We need 100,000 upper housings a year for a servo that hangs in a panel. Measured in mm from the middle of the servo's base (x along, z up), the part meets the lower housing at z = 23.2 around rims 37.4 × 17.2, takes 2 mm screws at ±17.5, ±7.5 up to z = 29.3, and rests at z = 27 on a panel with a 40.5 × 20.5 opening and bushes of 5.2 neck, slipped in endways, on 48.8 × 10. It holds a 6 × 10 × 2.5 bearing at x = −10.2 from z = 36.2 (185 N) and 1.5 mm pins ending at x = 0.6, z = 36.5 (78 N) and x = 9.6, z = 37.1, over gears up to 16.6 across that reach z = 36, the middle one dished to z = 34.6 within 4.6 radius; it also stops the output's lug (6.7 radius, ±13°, top at z = 34.5) 102° either side of −x, against 107 N. The output's 6 mm shaft leaves through the roof, to a horn whose hub ends at z = 40, and a 7.6 × 14.8 label lies on top at x = 10.3.

The bearing, both pins and the stops must agree in position, so a single core forms them all in one glass-filled PBT moulding. The mould parts under the ears. The hood tapers upward from there and the skirt downward.

The bearing's seat is 9.97 mm, for a light press on the outer ring, and a shoulder above bears on that ring only. The raised boss outside leaves about 1.2 mm of wall round it.

At the middle pin, a boss reaches down into the gear's dish. That makes the seat 1.8 mm deep, and 78 N over 1.5 × 1.6 mm, less the lead-ins of hole and pin, is about 33 MPa. A boss ending above the gear's rim would leave only 0.4 mm of pin in it.

Two ribs hang 3.9 mm from the ceiling and run into the side walls, which back them when the lug strikes. The ears are 2.5 mm thick with a rib on each, and their holes open through 3.8 mm slots, so a soft bush slips in and stays. Screw pilots are 1.75 mm.

The model, in build123d:

```python
"""Top case."""

from functools import cache
from math import acos, cos, degrees, radians, sin, tan
from build123d import *

LENGTH, WIDTH, CORNER_R = 39.55, 19.5, 1.0
DRAFT = 0.5
SKIRT_DRAFT = 2.0
FIT = 0.1  # play at the ends of gears, and over the bearing's inner ring
LEAD_IN = 0.3
BLEND = 0.3  # inside corners of the mouldings
PRESS = 0.03
PIN_PRESS = 0.01
Z_SEAM = 23.2
Z_FLANGE = 27.0
Z_TOP = 38.0
Z_BOSS = 39.55
SPAN, FLANGE_T = 55.36, 2.5
MOUNT_X, MOUNT_Y, MOUNT_D, MOUNT_SLOT = 48.8, 10.0, 5.2, 3.8
RIB_T, RIB_H, RIB_END = 1.2, 2.5, 26.9
EDGE, EDGE_BLEND, SLOPE_X, SLOPE_Z, SLOPE_BLEND = 1.0, 0.4, 15.6, 34.5, 2.0
RELIEF, PLATEAU_R, PLATEAU_END_R = 0.4, 8.2, 4.25
BOSS_FOOT_R, BOSS_TOP_R, SHAFT_HOLE_D = 6.4, 5.6, 6.3
LABEL_X, FRAME_SIZE, RECESS_SIZE, RECESS_R, RECESS_DEPTH = 10.3, (9.5, 16.6), (8.0, 15.2), 1.3, 0.3
ROOF = 1.2
SCREW_X = 17.5
SCREW_Y = 7.5
SCREW_PILOT_D = 1.75
SCREW_PILOT_DEPTH = 10.8
GEAR_ROOM = (37.5, 17.3, 1.85)  # length, width and the posts' radius
CENTRES = [9.0, 9.0, 9.0, 10.8]  # between the axes of each gear pair, from the motor to the output
X_OUT = -10.2
X_MID = X_OUT + CENTRES[3]
X_MOTOR = X_MID + CENTRES[0]
PIN_D, MID_PIN_L, OUTER_PIN_L, PIN_LEAD_IN = 1.5, 14.0, 10.0, 0.1
UPPER_BEARING = (6.0, 10.0, 2.5)
RING_T = 0.6
Z_CEILING = Z_TOP - ROOF
Z_PLATEAU = Z_TOP + RELIEF
Z_MID_PIN = 22.5
PIN_BOSS_R = (2.0, 1.6)
Z_OUTER_PIN = 27.1
Z_GEAR_TOP = 36.0
Z_UPPER_BEARING = 36.2
END_ROOM = 0.2  # over the pins, so that the case screws don't clamp them
DISH_DEPTH = 1.4
LUG_HALF_ANGLE = 13
STOP_RIB_R, STOP_RIB_T, STOP_RIB_H = 5.2, 2.2, 3.9
TRAVEL, OVERTRAVEL = 90, 12
BASE = (Align.CENTER, Align.CENTER, Align.MIN)
CORNERS = [(sx * SCREW_X, sy * SCREW_Y) for sx in (-1, 1) for sy in (-1, 1)]


def level(z):
    return Plane.XY.offset(z)


def downward(z):
    return Plane((0, 0, z), x_dir=(1, 0, 0), z_dir=(0, 0, -1))


def polar(radius, angle):
    return radius * cos(radians(angle)), radius * sin(radians(angle))


def room(z, size, inset=0.0):
    """The inside of a case part: a rectangle less the four screw posts."""
    x, y = size[0] / 2 - inset, size[1] / 2 - inset
    post, blend = size[2] + inset, max(2 * BLEND - inset, BLEND)
    px, py = SCREW_X - post, SCREW_Y - post
    corner = [((x, py - blend), (x - blend, py), -blend), ((SCREW_X, py), (px, SCREW_Y), post), ((px, y - blend), (px - blend, y), -blend)]
    arcs = []
    for sx, sy in ((1, 1), (-1, 1), (-1, -1), (1, -1)):
        turn = sx * sy
        arcs += [(*[(sx * u, sy * v) for u, v in (a, b)][::turn], radius) for a, b, radius in corner[::turn]]
    with BuildSketch(level(z)) as sketch:
        with BuildLine():
            for k, (start, end, radius) in enumerate(arcs):
                Line(arcs[k - 1][1], start)
                RadiusArc(start, end, radius)
        make_face()
    return sketch.sketch


def taper_arm(z, root_r, reach, tip_r, headings=(0,), x=0.0):
    """Arms that run from a round root to a round tip on straight tangents."""
    lean = degrees(acos((root_r - tip_r) / reach))
    (ax, ay), (bx, by) = polar(root_r, lean), polar(tip_r, lean)
    with BuildSketch(Plane((x, 0, z))) as sketch:
        Circle(root_r)
        for heading in headings:
            with Locations(Rot(0, 0, heading)):
                Polygon((ax, -ay), (reach + bx, -by), (reach + bx, by), (ax, ay), align=None)
                with Locations((reach, 0)):
                    Circle(tip_r)
    return sketch.sketch


def bore(x, y, z, diameter, depth, way, lead_in=LEAD_IN, draft=0.0):
    """Cutter for a hole with a lead-in at its mouth z; way is 1 if it runs up, -1 if down."""
    r = diameter / 2
    with BuildPart() as cutter:
        with BuildSketch(Plane((x, y, z), x_dir=(1, 0, 0), z_dir=(0, -way, 0))):
            Polygon((0, 0), (r + lead_in, 0), (r, lead_in), (r - spread(depth, draft), depth), (0, depth), align=None)
        revolve(axis=Axis((x, y, z), (0, 0, 1)))
    return cutter.part


def edges_at(part, z):
    return [e for e in part.edges() if all(abs(e.position_at(t).Z - z) < 0.001 for t in (0, 0.5, 1))]


def spread(height, draft=DRAFT):
    return height * tan(radians(draft))


@cache
def make_top_case():
    z_flange_top = Z_FLANGE + FLANGE_T
    end_x = LENGTH / 2 - spread(SLOPE_Z - Z_FLANGE)
    slope = Plane((SLOPE_X, 0, Z_TOP), x_dir=(0, 1, 0), z_dir=(Z_TOP - SLOPE_Z, 0, end_x - SLOPE_X))
    with BuildPart() as chamber:
        extrude(room(Z_SEAM, GEAR_ROOM), amount=Z_CEILING - Z_SEAM, taper=DRAFT)
        fillet(chamber.faces().sort_by(Axis.Z)[-1].edges(), BLEND)
        split(bisect_by=slope.offset(-ROOF), keep=Keep.BOTTOM)
        # Two stop ribs hang from the ceiling and run into the side walls; the face that the lug meets is radial
        with BuildSketch(downward(Z_CEILING).shift_origin((X_OUT, 0, Z_CEILING))):
            with Locations(Rot(0, 0, 180 - TRAVEL - OVERTRAVEL - LUG_HALF_ANGLE) * Pos(STOP_RIB_R, 0)):
                Rectangle(WIDTH / 3, STOP_RIB_T, align=(Align.MIN, Align.MAX))
            mirror(about=Plane.XZ)
        extrude(amount=STOP_RIB_H, taper=DRAFT, mode=Mode.SUBTRACT)
    with BuildPart() as case:
        # Hood with its sloping end and chamfered edges
        with BuildSketch(level(Z_FLANGE)):
            Rectangle(LENGTH, WIDTH)
        extrude(amount=Z_TOP - Z_FLANGE, taper=DRAFT)
        split(bisect_by=slope, keep=Keep.BOTTOM)
        fillet([e for e in case.edges().filter_by(Axis.Y) if abs(e.center().Z - SLOPE_Z) < 0.1], SLOPE_BLEND)
        upper = [e for e in case.edges() if e.center().Z > Z_FLANGE + 1]
        chamfer([e for e in upper if abs(e.center().Y) > 1 or e.center().X < X_OUT], EDGE)
        fillet([e for e in case.edges().filter_by(Axis.X) if e.center().Z > SLOPE_Z], EDGE_BLEND)
        # Flanges with open holes and ribs
        with BuildSketch(level(Z_FLANGE)):
            RectangleRounded(SPAN, WIDTH, CORNER_R)
        extrude(amount=FLANGE_T, taper=DRAFT)
        with BuildSketch(level(Z_FLANGE)):
            with GridLocations(MOUNT_X, MOUNT_Y, 2, 2):
                Circle(MOUNT_D / 2)
            with GridLocations(SPAN, MOUNT_Y, 2, 2):
                Rectangle(SPAN - MOUNT_X, MOUNT_SLOT)
        extrude(amount=FLANGE_T, mode=Mode.SUBTRACT)
        with BuildSketch(Plane.XZ):
            for side in (-1, 1):
                root_x = side * (LENGTH / 2 - spread(FLANGE_T + BLEND))
                with Locations((root_x, z_flange_top)):
                    Rectangle(2 * BLEND, 2 * BLEND)
                with Locations((root_x + side * BLEND, z_flange_top + BLEND)):
                    Circle(BLEND, mode=Mode.SUBTRACT)
        extrude(amount=WIDTH / 2 - EDGE - 0.1, both=True)
        with BuildSketch(Plane.XZ):
            wall_x = LENGTH / 2 - 0.1
            Polygon((-RIB_END, z_flange_top), (RIB_END, z_flange_top), (wall_x, z_flange_top + RIB_H), (-wall_x, z_flange_top + RIB_H), align=None)
        extrude(amount=RIB_T / 2, both=True)
        # Skirt down to the seam
        with BuildSketch(downward(Z_FLANGE)):
            RectangleRounded(LENGTH, WIDTH, CORNER_R)
        extrude(amount=Z_FLANGE - Z_SEAM, taper=SKIRT_DRAFT)
        # Plateau, bearing boss and label frame
        extrude(taper_arm(Z_TOP, PLATEAU_R, X_MID - X_OUT, PLATEAU_END_R, x=X_OUT), amount=RELIEF)
        with Locations((X_OUT, 0, Z_PLATEAU)):
            Cone(BOSS_FOOT_R, BOSS_TOP_R, Z_BOSS - Z_PLATEAU, align=BASE)
        fillet(edges_at(case, Z_BOSS), EDGE_BLEND)
        with BuildSketch(Plane((LABEL_X, 0, Z_TOP))):
            RectangleRounded(*FRAME_SIZE, CORNER_R)
        extrude(amount=RELIEF)
        with BuildSketch(Plane((LABEL_X, 0, Z_PLATEAU))):
            RectangleRounded(*RECESS_SIZE, RECESS_R)
        extrude(amount=-RECESS_DEPTH, mode=Mode.SUBTRACT)
        # Gear chamber with its stop ribs, bearing seat and pin bosses
        add(chamber.part, mode=Mode.SUBTRACT)
        _, outside, width = UPPER_BEARING
        with Locations((X_OUT, 0, Z_UPPER_BEARING)):
            Cylinder(outside / 2 + ROOF, Z_CEILING - Z_UPPER_BEARING, align=BASE)
        for x, z, radius, pin_end in zip((X_MID, X_MOTOR), (Z_GEAR_TOP - DISH_DEPTH, Z_GEAR_TOP), PIN_BOSS_R, (Z_MID_PIN + MID_PIN_L, Z_OUTER_PIN + OUTER_PIN_L)):
            with Locations((x, 0, z + FIT)):
                Cylinder(radius, Z_CEILING - z - FIT, align=BASE)
            add(bore(x, 0, z + FIT, PIN_D - PIN_PRESS, pin_end + END_ROOM - z - FIT, 1, PIN_LEAD_IN), mode=Mode.SUBTRACT)
        add(bore(X_OUT, 0, Z_UPPER_BEARING, outside - PRESS, width, 1), mode=Mode.SUBTRACT)
        with Locations((X_OUT, 0, Z_UPPER_BEARING)):
            Cylinder(outside / 2 - RING_T, width + FIT, align=BASE, mode=Mode.SUBTRACT)
            Cylinder(SHAFT_HOLE_D / 2, Z_BOSS - Z_UPPER_BEARING, align=BASE, mode=Mode.SUBTRACT)
        for x, y in CORNERS:
            add(bore(x, y, Z_SEAM, SCREW_PILOT_D, SCREW_PILOT_DEPTH, 1, draft=DRAFT), mode=Mode.SUBTRACT)
    return case.part


result = make_top_case()
```
